- The outer bone of a prosthetic finger, from its middle joint to the tip. 400 a year, no mould.
- Datum: the middle joint; y to the back of the hand, z along the finger.
- It turns on a 3 mm pin in two bushes, 4.5 mm outside and 3 long, between cheeks 10.6 mm apart.
- A 3 mm thick link bends it, pivoting at (-9.4, 3.2) on a 2.5 mm shoulder screw with an M2 end. Force up to 200 N.
- The finger has a fixed bend of 26.5 degrees toward the palm and ends some 50 mm from the joint.
- A soft sleeve covers it from 14 mm on and must stay on without glue, yet come off for service. The finished finger is 15.6 mm wide, 11.4 at the tip.
- Under the pad lies a film sensor, 5 mm across and 0.3 thick, with a tail. Its lead, 0.6 mm thick, must leave beside the link, which is cut back 1 mm round the screw for it, on the side away from the screw's head.
- Light; sweat.

A bent core with a slot and inner wire channels, 400 times a year without a mould, suits sintered PA12. Only the bush seats and the link screw's hole need accuracy, so they are reamed.

The root is 10 mm wide, 0.3 mm clear of each cheek. A 3.6 mm slot takes the link. The link, cut back on one side, bears 0.5 mm off centre: 4 mm from the middle of the insert, where the two bearings lie 6.35 mm apart. At 200 N the thinner bearing length, 2.1 mm beside the screw's head, so takes 200 × 4 / 6.35 = 126 N and sees 126 / (2.1 × 2.5) = 24 MPa, about half of sintered PA12's strength. The screw's thread is a metal insert in the far cheek.

The front is a core, tapering from 9.6 to 7.6 mm, so the sleeve slides on easily. A 0.6 mm lip on its flat front, 16 mm along, catches the sleeve. The same flat carries the sensor in a shallow bed, and a 3 mm channel leads its wire back to the slot.

A hollow round that channel saves mass; a 4.5 mm hole under the sleeve lets the powder out.

The model, in CadQuery:

```python
"""Distal phalanx."""

import cadquery as cq

LEAD_IN = 0.3
BOND = 0.02
LINK_EYE = (-9.4, 3.2)
PRINT_PLAY = 0.25
POWDER_HOLE_D = 4.5  # out of a printed hollow
DISTAL_LEAN = 26.5
DISTAL_STEP = 13.8
CORE_LEAN, CORE_W, CORE_TIP_W, CORE_EDGE, CORE_FRONT, CORE_FROM, CORE_TO = 29.5, 9.6, 7.6, 1, -8.3, 12.5, 46.6
CORE_SIDE = [(CORE_FRONT, CORE_FROM), (4.1, CORE_FROM), (2.5, 32, 20), (-1.2, CORE_TO, 3), (CORE_FRONT, CORE_TO, 3)]
CORE_HOLLOW = (5, 7.4, 17, 31)  # about the lead's way, for lightness: width, depth, from, to
CORE_BARB, CORE_SENSOR_Z, CORE_CHANNEL = (0.6, 16), 40, (-2.5, 4)  # height and place of the barb; y and first z of the lead's way
ROOT_W, ROOT_EDGE, ROOT_SLOT_W = 10, 0.6, 3.6
ROOT_SIDE = [(-14.5, 9.7), (-13.5, 5.3, 0.8), (-15.4, 3.5, 0.9), (-1, -7, 4), (4, -2, 4), (2.7, 6.7, 12), (-2.1, 15.3)]
ROOT_SLOT, ROOT_MOUTH = [(-12.5, 3.9), (-11.3, 5.9), (-9.4, 6.3), (-9.8, 9.6), (-5, 5.6), (6.5, 3.7), (6.5, -8), (-12.5, -8)], 4.3  # its roof flares into the lead's way; the mouth's top, on the palm side
MIDDLE_BUSH = (3, 4.5, 3)
LINK_SEAT_D = 4.4
LINK_HEAD_SUNK, LINK_SEAT_DEPTH = 1, 1.1  # the head stays clear of its seat: the shoulder takes the preload, and no cheek is drawn in
LINK_PIVOT_D = 2.5
LINK_THREAD = 2
FRONT_SCREW = (6, 9)
SENSOR_D, SENSOR_T, SENSOR_TAIL, SENSOR_CHANNEL_D = 5, 0.3, (3, 7), 3  # a film that a soft pad presses; its tail's width and reach


def outline(corners):
    """A face through corners (u, v), or (u, v, r) where the corner is rounded."""
    sketch = cq.Sketch().polygon([c[:2] for c in corners + corners[:1]])
    for u, v, r in (c for c in corners if len(c) > 2):
        sketch = sketch.reset().vertices(cq.NearestToPointSelector((u, v, 0))).fillet(r)
    return sketch.reset()


def slab(corners, width):
    """A side outline (y, z), extruded to that width about x = 0."""
    return cq.Workplane("YZ", origin=(-width / 2, 0, 0)).placeSketch(outline(corners)).extrude(width)


def turned(corners):
    """The solid about x of a half section (x, r)."""
    return cq.Workplane("XY").polyline(corners).close().revolve(360, (0, 0, 0), (1, 0, 0))


def pin_bore(d, width):
    """A reamed hole along x through that width, with a lead-in at both ends."""
    r, x = d / 2, width / 2
    return turned([(-x, 0), (-x, r + LEAD_IN), (LEAD_IN - x, r), (x - LEAD_IN, r), (x, r + LEAD_IN), (x, 0)])


def link_screw_hole(width, screw):
    """From the +x side: room for the head, the pivot's bore down to its shoulder, and the thread in the far cheek."""
    x = width / 2
    seat, shoulder = x - LINK_SEAT_DEPTH, x - LINK_HEAD_SUNK - screw[0]
    return turned([
        (x, 0),
        (x, LINK_SEAT_D / 2 + LEAD_IN),
        (x - LEAD_IN, LINK_SEAT_D / 2),
        (seat, LINK_SEAT_D / 2),
        (seat, LINK_PIVOT_D / 2),
        (shoulder, LINK_PIVOT_D / 2),
        (shoulder, LINK_THREAD / 2),
        (-x, LINK_THREAD / 2),
        (-x, 0),
    ])


def sensor_seat(depth):
    """The sensor's bed on the front of the core, and a hole of that depth for its lead at the end of the tail."""
    bed, tail = SENSOR_T + 0.5, SENSOR_TAIL[1] + PRINT_PLAY
    return (
        cq.Workplane("XZ", origin=(0, CORE_FRONT + SENSOR_T - bed, CORE_SENSOR_Z))
        .circle(SENSOR_D / 2 + PRINT_PLAY)
        .extrude(-bed)
        .moveTo(0, -tail / 2)
        .rect(SENSOR_TAIL[0] + 2 * PRINT_PLAY, tail)
        .extrude(-bed)
        .moveTo(0, -SENSOR_TAIL[1] - SENSOR_CHANNEL_D / 4)
        .circle(SENSOR_CHANNEL_D / 2 + 0.1)
        .extrude(-(depth + bed))
    )


def fingertip_core():
    """Along its own z, the way in which the sleeve is pulled on."""
    half = [(CORE_W / 2, CORE_FROM), (CORE_TIP_W / 2, CORE_TO + 1)]
    taper = (
        cq.Workplane("XZ", origin=(0, 30, 0))
        .polyline(half + [(-x, z) for x, z in reversed(half)])
        .close()
        .extrude(60)
    )
    barb = (
        cq.Workplane("XY")
        .box(2 * CORE_W, 1 + CORE_BARB[0], CORE_BARB[1], centered=(True, False, False))
        .translate((0, CORE_FRONT - 1, 0))
    )
    return (
        slab(CORE_SIDE, 2 * CORE_W)
        .intersect(taper)
        .faces("<X or >X")
        .edges("not <Z")
        .fillet(CORE_EDGE)
        .cut(barb)
    )


def core_hollows():
    """The sensor's seat, the lead's way and the hollow about it, in the core's own frame."""
    (channel_y, channel_from), (width, depth, start, end) = CORE_CHANNEL, CORE_HOLLOW
    channel = (
        cq.Workplane("XY", origin=(0, channel_y, channel_from))
        .circle(SENSOR_CHANNEL_D / 2)
        .extrude(CORE_SENSOR_Z - SENSOR_TAIL[1] - 1 - channel_from)
    )
    hollow = (
        cq.Workplane("XY", origin=(0, channel_y, start))
        .rect(width, depth)
        .extrude(end - start)
        .edges("|Z")
        .fillet(2)
    )
    # lets the powder out, under the sleeve
    powder_hole = (
        cq.Workplane("XZ", origin=(0, channel_y, (start + end) / 2))
        .circle(POWDER_HOLE_D / 2)
        .extrude(-10)
    )
    return sensor_seat(channel_y - CORE_FRONT + 1.5).union(channel).union(hollow).union(powder_hole)


def make_distal_phalanx():
    beyond_step = (
        cq.Workplane("XY", origin=(0, 0, DISTAL_STEP))
        .rect(80, 80)
        .extrude(40)
        .rotate((0, 0, 0), (1, 0, 0), DISTAL_LEAN)
    )
    # takes the front link screw
    link_insert = cq.Workplane("YZ", origin=(-ROOT_W / 2, *LINK_EYE)).circle(1.5).extrude(ROOT_W / 2)
    mouth = (
        cq.Workplane("XZ", origin=(0, LINK_EYE[0], (ROOT_MOUTH - 8) / 2))
        .rect(ROOT_SLOT_W, ROOT_MOUTH + 8)
        .extrude(10)
        .edges("|Y")
        .fillet(1.4)
    )
    return (
        slab(ROOT_SIDE, ROOT_W)
        .faces("|X")
        .edges()
        .fillet(ROOT_EDGE)
        .cut(beyond_step)
        .union(fingertip_core().rotate((0, 0, 0), (1, 0, 0), CORE_LEAN))
        .cut(pin_bore(MIDDLE_BUSH[1] + BOND, ROOT_W))
        .cut(link_screw_hole(ROOT_W, FRONT_SCREW).translate((0, *LINK_EYE)))
        .cut(link_insert)
        .cut(slab(ROOT_SLOT, ROOT_SLOT_W))
        .cut(mouth)
        .cut(core_hollows().rotate((0, 0, 0), (1, 0, 0), CORE_LEAN))
    )


result = make_distal_phalanx()
```
